A voltage indicator on 12 kV switchgear takes its signal from inside each cable bushing, through an electrode cast into the resin. Design that electrode. y runs along the bushing's axis from the tank wall's face, positive into the tank.

- Live core on the axis: 25 mm diameter, 6.9 kV to earth at 50 Hz.
- The indicator needs about 40 µA.
- Resin: permittivity about 4. It must stand 42 kV between core and electrode.
- Resin outside: 60 mm diameter or more from y −30 to 32.
- Connection: a 6.3 × 0.8 mm push-on terminal to IEC 61210, above the bushing. It must leave the resin between y −20 and −10, where this is 84 mm across.
- A clamping plate there has a slot 10 mm wide, centred 3 mm left of the axis and open up to 68 mm above it.
- 2,400 a year.

The electrode forms a capacitor with the core, so its size follows from the current. 40 µA at 6.9 kV and 50 Hz needs 40 / (314 × 6,900) = 18 pF.

I take a ring 43 mm inside and 45 mm long. In resin this gives 2π × 8.85 × 4 × 0.045 / ln(43 / 25) = 18 pF. Between core and ring lie 9 mm of resin, an average of 4.7 kV/mm at 42 kV, and about 8 mm cover the ring outside. At the ring's cut edges the field is several times that average, and a sharp edge or burr there can start a breakdown. So all edges that lie in the resin are deburred and rounded to 0.3 mm before the blank is bent. The field there is then about 4.7 × √(9 / (π × 0.3)) = 14.5 kV/mm, and cast epoxy stands about 20 for a minute. Corners of 0.03 mm, as the laser leaves them, would raise it by the cube root of ten, to 31.

Ring and terminal are one piece of 0.8 mm brass, the thickness that the push-on connector asks for. It is laser cut flat, the tab is bent up, and the ring is rolled. No joint is buried in the resin. The ring stays open by 15°, which costs 4% of the capacitance and saves closing the seam.

The tab is 6.3 mm wide and reaches 52 mm above the axis. About 10 mm of it stands out of the resin for the connector. Both corners of its tip are cut off by 0.8 mm at 45° in the flat blank. This is the bevel of IEC 61210 that leads the connector on, which could catch on a square tip.

The part in FreeCAD (millimetres):

```python
"""Bushing screen. Rolled ring round the conductor, 18 pF; its end stands up as a 6.3 x 0.8 tab to IEC 61210"""

import math
import FreeCAD as App
import Part
from FreeCAD import Vector

BEND_RADIUS = 0.8
SCREEN_D, SCREEN_T, SCREEN_LONG, TAB_X, TAB_Y, TAB_TIP = 43, 0.8, 45, -3, -16, 52
TAB_W, TIP_BEVEL = 6.3, 0.8
EDGE_RADIUS = 0.3  # keeps the field at the cut edges below the resin's strength

front, face = TAB_Y - TAB_W / 2, TAB_X - SCREEN_T / 2


def point(x, z):
    return Vector(x, front, z)


def polar(radius, angle, about=(0, 0)):
    return point(about[0] + radius * math.cos(math.radians(angle)), about[1] + radius * math.sin(math.radians(angle)))


def arc(radius, start, end, about=(0, 0)):
    return Part.Arc(*[polar(radius, a, about) for a in (start, (start + end) / 2, end)]).toShape()


def pad(length, *edges):
    """Extrudes the closed outline along y from the front."""
    return Part.Face(Part.Wire(edges)).extrude(Vector(0, length, 0))


def rounded(piece, chosen):
    """Rounds a piece's cut edges, which are chosen by their middles."""
    return piece.makeFillet(EDGE_RADIUS, [edge for edge in piece.Edges if chosen(edge.CenterOfMass)])


# Rolled ring, open from 90 to 105 degrees, in two lengths: beside the tab and behind it
inner = SCREEN_D / 2
outer = inner + SCREEN_T
beside, behind = [
    pad(
        length,
        arc(outer, 105, 450),
        Part.makeLine(polar(outer, 450), polar(inner, 450)),
        arc(inner, 450, 105),
        Part.makeLine(polar(inner, 105), polar(outer, 105)),
    )
    for length in (TAB_W, SCREEN_LONG - TAB_W)
]

# Edges stay square where one length joins the other or the tab. In the corner behind the tab 0.3 mm of them lie bare; on the part they are rounded like the rest
beside = rounded(beside, lambda middle: middle.y < front + TAB_W - 0.1 and abs(middle.x) > 0.01)
behind = rounded(behind, lambda middle: middle.y > front + 0.1)
behind.translate(Vector(0, TAB_W, 0))
ring = beside.fuse(behind)

# Folded tab, from the end of the ring at x = 0
bend_outer = BEND_RADIUS + SCREEN_T
bend = (face + bend_outer, inner + bend_outer)
tab = pad(
    TAB_W,
    Part.makeLine(point(0, inner), point(bend[0], inner)),
    arc(bend_outer, 270, 180, bend),
    Part.makeLine(point(face, bend[1]), point(face, TAB_TIP)),
    Part.makeLine(point(face, TAB_TIP), point(face + SCREEN_T, TAB_TIP)),
    Part.makeLine(point(face + SCREEN_T, TAB_TIP), point(face + SCREEN_T, bend[1])),
    arc(BEND_RADIUS, 180, 270, bend),
    Part.makeLine(point(bend[0], outer), point(0, outer)),
    Part.makeLine(point(0, outer), point(0, inner)),
)

# The tip's two corners are bevelled, and the long edges rounded
corners = [edge for edge in tab.Edges if edge.CenterOfMass.z > TAB_TIP - 0.1 and abs(edge.CenterOfMass.y - TAB_Y) > 3]
tab = tab.makeChamfer(TIP_BEVEL, corners)
tab = rounded(tab, lambda middle: abs(middle.y - TAB_Y) > 3 and middle.x < -0.1 and middle.z < TAB_TIP - 1)

screen = ring.fuse(tab)

result = screen
Part.show(result)
```
